Rear wall of a battery tray; 180 a year. Heights are from the tray's floor, widths from its middle.
- It is welded into a folded channel, 354 mm wide inside, with 3 mm bend radii at the floor.
- Cells 285 mm high stand against it.
- The whole tray, 150 kg, hangs on hooks at four points; this wall provides two, at ±150 mm, above the cells.
- On the way out it passes an opening 373 mm wide whose top is at 330.5, with R50 upper corners.
- A lug is welded to its inner face near the middle, from 289 mm up. Its roller takes about 1 kN when the tray is drawn out.
- Warm, slightly acid air.

The hooks set the height. The eyes must clear cells that end at 285, so 20 mm holes are centred at 297 and the plate goes up to 315. That leaves 8 mm of metal over each eye. Even if two of the four carried the tray, 740 N on two 8 × 3 mm sections is about 15 MPa.

A square top corner would foul the opening: it lies 53 mm from the centre of the R50 corner. Cutting 15 mm off brings the plate within 45 mm, so it passes with 5 to spare.

The lower corners are cut off by 6 mm to clear the channel's bends. The height also gives the roller's lug 26 mm of weld.

It is flat 3 mm S235, laser-cut, welded in and powder-coated with the tray.

CAD program (OpenSCAD, mm):

```openscad
// Tray back.

$fn = 96;

TRAY_W = 360;
TRAY_T = 3;
TRAY_END_H = 315;
TRAY_EYE_D = 20;
TRAY_EYE = [150, 297];
TRAY_CORNER = 15;  // cut off the upper corners, to pass the opening

module tray_end_outline() {
    x = TRAY_W / 2 - TRAY_T;
    foot = 2 * TRAY_T;

    difference() {
        polygon([
            [-x + foot, 0],
            [x - foot, 0],
            [x, foot],
            [x, TRAY_END_H - TRAY_CORNER],
            [x - TRAY_CORNER, TRAY_END_H],
            [-x + TRAY_CORNER, TRAY_END_H],
            [-x, TRAY_END_H - TRAY_CORNER],
            [-x, foot]
        ]);
        for (side = [-1, 1])
            translate([side * TRAY_EYE[0], TRAY_EYE[1]])
                circle(d = TRAY_EYE_D);
    }
}

linear_extrude(TRAY_T)
    tray_end_outline();
```
